- Cross frame that stiffens the sail, the tower round a submersible's hatch. One a year.
- Datum: deck top on the centre line.
- The sail's 5 mm aluminium sides stand 702 mm apart inside. Its foot plate's top is at 15 mm, and its roof's underside at 1,082. At the frame, the foot plate is a strip 85 mm wide along each side. The roof is open just ahead of the frame. Behind it, air can leave only through the next frame, 540 mm aft, whose opening begins 110 mm under the roof.
- Two hatch springs, 100 mm across, run fore and aft through the frame's plane at x ±117, height 646. They rise up to 15 mm as the hatch moves.
- The finished sail is lowered over the springs.
- A hand holding an M16 × 60 screw must pass above them.
- Seas press 20 kPa on one side. The frame supports a 270 mm strip of it.
- Floods with salt water.

The springs are already in place when the sail comes down, so the frame can't be a closed ring. It has to be an arch, open at the bottom. I cut it in one piece from 10 mm 5052-H32, which welds to the sides, foot and roof.

The opening is 370 mm wide. The springs reach out to 167 mm, which leaves 18 mm each side. Its top is at 860 mm, some 150 mm above the springs at their highest, enough for a hand with a screw. The upper corners have an 80 mm radius, where an arch bends most.

That leaves legs 166 mm wide and a beam 222 deep. The sea puts 20 kPa × 1.07 m × 0.27 m = 5.8 kN on it. The foot plate holds only the outer 85 mm of each leg, too little to clamp it, so I count the legs as hinged there. Each upper corner then sees about 1.5 kN m, or 33 MPa in the leg. Even softened by welding, the alloy bears that.

The beam meets the roof from side to side, and a plain top edge would trap air behind it: 540 × 650 × 110 mm, or some 39 litres. A half-round notch of 15 mm radius in that edge, on the centre line, lets it out to the open roof ahead. The beam is still 207 mm deep there, and a sea from the side bends it least at its middle. Cut edges would be sharp where the hand passes, so the arch has a 0.3 mm chamfer on both faces.

CAD program (CadQuery, mm):

```python
"""Fore sail frame. Heights are counted from the craft's bottom; the deck's top, the brief's datum, lies at DECK_Z."""

import cadquery as cq

DECK_Z = 2900
SAIL_TOP = 3990
SAIL_FOOT_T, SAIL_FRAME_T = 15, 10
SAIL_FRAME_HALF = 351.201  # half the sail's inside width at the frame's aft face
SAIL_ARCH = (185, 3760)
SAIL_ARCH_R = 80
AIR_NOTCH_R = 15  # in the top edge: lets out the air behind the beam
EDGE_BREAK = 0.3  # on the arch's edges, which a hand meets
KEEL_T = 8
SAIL_INSIDE = (DECK_Z + SAIL_FOOT_T, SAIL_TOP - KEEL_T)


def make_fore_sail_frame():
    """An arch over the springs, with its edges broken on both faces and an air notch under the roof."""
    low, high = SAIL_INSIDE
    half, top = SAIL_ARCH
    opening = (
        cq.Workplane("XY", origin=(0, 0, DECK_Z))
        .box(2 * half, 2 * SAIL_FRAME_T, top - DECK_Z, centered=(True, True, False))
        .edges("|Y and >Z")
        .fillet(SAIL_ARCH_R)
    )
    notch = cq.Workplane("XZ", origin=(0, 0, high)).circle(AIR_NOTCH_R).extrude(SAIL_FRAME_T, both=True)
    arch_edges = cq.selectors.BoxSelector(
        (-half - 1, -SAIL_FRAME_T, DECK_Z), (half + 1, SAIL_FRAME_T, top + 1)
    )
    return (
        cq.Workplane("XY", origin=(0, 0, low))
        .box(2 * SAIL_FRAME_HALF, SAIL_FRAME_T, high - low, centered=(True, True, False))
        .cut(opening)
        .faces("<Y or >Y")
        .edges(arch_edges)
        .chamfer(EDGE_BREAK)
        .cut(notch)
    )


result = make_fore_sail_frame()
```
